- Carries a quadcopter rotor and its motor bell in two ball bearings.
- Heights run from the shaft's lower end, z = 0.
- Bearings: bore 3 mm, inner ring 4.4 mm outside; they fill z = 2 to 13 with a spacer between their outer rings.
- A standard retaining clip for a 2.3 mm groove, 0.6 mm thick, sits directly under the lower bearing.
- The bell is pressed on from above, bore 2.98 mm, and must come to rest at z = 16.6. It grips up to z = 23.5.
- The rotor driver has a 3.02 mm bore from z = 28.5 to 34.5, and an M3 set screw at z = 31.
- Upward thrust is 4.8 N, torque 0.11 N m, speed up to 3,000 rpm.
- Outdoor use in dry weather; bearings must stay replaceable.
- Quantity: 400 a year.

Bearings, bell and driver all locate on this shaft, so its journals must be hard, round and in line. I use 420 stainless steel, which hardens and resists damp. It is turned and its flat milled while soft, then hardened, and both journals are ground in one setting.

The shaft is 34 mm long. A 4.4 mm collar fills z = 13 to 16.6. It stands on the upper bearing's inner ring without touching the shield, and the bell is pressed down onto it, so its height needs no gauge.

The clip groove is 0.65 mm wide and ends at z = 2, against the lower bearing. The thrust puts 4.8 N on 4.2 mm² there, about 1 MPa.

A flat 3.4 mm long and 0.4 mm deep takes the set screw. It stops short of the end, so a loose driver can't slide off while the screw's tip still stands in the flat. Backed out 0.4 mm, less than one turn, the screw lets driver and rotor go, so it must be fitted with threadlocker. Torsion at the flat, taken as a 2.6 mm round, is about 32 MPa.

The part in FreeCAD (millimetres):

```python
"""Motor shaft."""

import FreeCAD as App
import Part
from FreeCAD import Vector

LEAD_IN = 0.3
MOUNT_Z = 17
MOUNT_T = 2
MOTOR_Z = MOUNT_Z + MOUNT_T
BEARING_W = 4
SPACER_L = 3
BEARING_SPAN = 2 * BEARING_W + SPACER_L
BELL_Z = 24.2
BELL_H = 10.3
BELL_WEB = 0.9
SHAFT_D, SHAFT_Z, SHAFT_TOP = 3, 17, 51
CLIP_GROOVE = 2.3
CLIP_SLOT = 0.65
FLAT_L, FLAT_AT = 3.4, 1.1
COLLAR_D, COLLAR_FROM, COLLAR_TO = 4.4, MOTOR_Z + BEARING_SPAN - SHAFT_Z, BELL_Z + BELL_H - BELL_WEB - SHAFT_Z
DRIVER_Z = BELL_Z + BELL_H
SET_SCREW_Z = 13.5


def profile(points):
    """A flat outline through corners (u, v) on the XZ plane."""
    corners = [Vector(u, 0, v) for u, v in points]
    return Part.Face(Part.makePolygon(corners + corners[:1]))


r, groove, length = SHAFT_D / 2, MOTOR_Z - SHAFT_Z, SHAFT_TOP - SHAFT_Z
shaft = profile([(0, 0), (r - LEAD_IN, 0), (r, LEAD_IN), (r, groove - CLIP_SLOT), (CLIP_GROOVE / 2, groove - CLIP_SLOT),
                 (CLIP_GROOVE / 2, groove), (r, groove), (r, COLLAR_FROM), (COLLAR_D / 2, COLLAR_FROM), (COLLAR_D / 2, COLLAR_TO), (r, COLLAR_TO),
                 (r, length - LEAD_IN), (r - LEAD_IN, length), (0, length)]).revolve(Vector(0, 0, 0), Vector(0, 0, 1), 360)
flat = Part.makeBox(SHAFT_D, SHAFT_D, FLAT_L,
                    Vector(-SHAFT_D / 2, FLAT_AT, DRIVER_Z + SET_SCREW_Z - SHAFT_Z - FLAT_L / 2))

result = shaft.cut(flat)
Part.show(result)
```
